A sheet loader's gripper is built on a steel tube, 4.1 m long and 150 mm wide, that hangs under the foot of a lifting column. This part sits on the middle of the tube's flat top and receives that foot, a plate of 550 × 220 × 15 mm. Measured from its centre, the foot has 13.5 mm holes at x ±210 and ±250 on y ±92, and 10.1 mm pin holes at x ±160 on y 95. The gripper's cups can pull down with 6.4 kN in all, or with 0.8 kN at one end alone, 2.0 m out. After service the gripper must go back the same way round, without new alignment. The yearly need is 30.

The foot fixes the outline and the hole pattern, so I repeat its 550 × 220 mm and choose thickness and threads. The plate is 12 mm S235, laser cut and welded on the tube. The holes are drilled afterwards in a jig, since welding draws the plate.

The eight screw holes are tapped M12 through the whole thickness. They lie 17 mm outside the tube's sides, so the taps run out freely. With both pulls added, a screw bears 6.4 / 8 + 1.6 / (8 × 0.23) = 1.7 kN. Over a 40 mm strip, that bends the overhang with about 30 N/mm².

Two holes, drilled undersize and reamed to 9.97 mm in the same jig, hold pressed 10 mm dowels, which bring the gripper back to its place. Both are on the same side of the tube, so a gripper turned end for end won't seat.

The part in build123d (millimetres):

```python
"""Beam flange."""

from build123d import *

PX = (1, 0, 0)
NX = (-1, 0, 0)
PY = (0, 1, 0)
PZ = (0, 0, 1)
HANG = (Align.CENTER, Align.CENTER, Align.MAX)


def row(count, pitch, middle=0):
    return [middle + (k - (count - 1) / 2) * pitch for k in range(count)]


def corners(dx, dy, x=0, y=0):
    return [(u, v) for u in row(2, dx, x) for v in row(2, dy, y)]


FLANGE_L = 550
FLANGE_W = 220
BEAM_PAD_T = 12
FLANGE_HOLES, FLANGE_DOWELS = corners(500, 184) + corners(420, 184), [(-160, 95), (160, 95)]
DOWEL_PRESS = 9.97


def place(x, y, z, up=PZ, along=None):
    """A place whose z points up and whose x points along."""
    return Location(Plane((x, y, z), x_dir=along or (PY if up in (PX, NX) else PX), z_dir=up))


def holes(d, depth, points, z=0, up=PZ):
    """Holes in the piece being built, sunk into a face that looks up; points without a height lie at z."""
    with Locations([place(*(*p, z)[:3], up) for p in points]):
        Cylinder(d / 2, depth, align=HANG, mode=Mode.SUBTRACT)


def slab(w, h, thickness, radius=3):
    with BuildPart() as cut:
        with BuildSketch():
            RectangleRounded(w, h, radius)
        extrude(amount=thickness)
    return cut.part


with BuildPart() as flange:
    add(slab(FLANGE_L, FLANGE_W, BEAM_PAD_T, 6))
    holes(12, BEAM_PAD_T, FLANGE_HOLES, BEAM_PAD_T)
    holes(DOWEL_PRESS, BEAM_PAD_T, FLANGE_DOWELS, BEAM_PAD_T)

result = flange.part
```
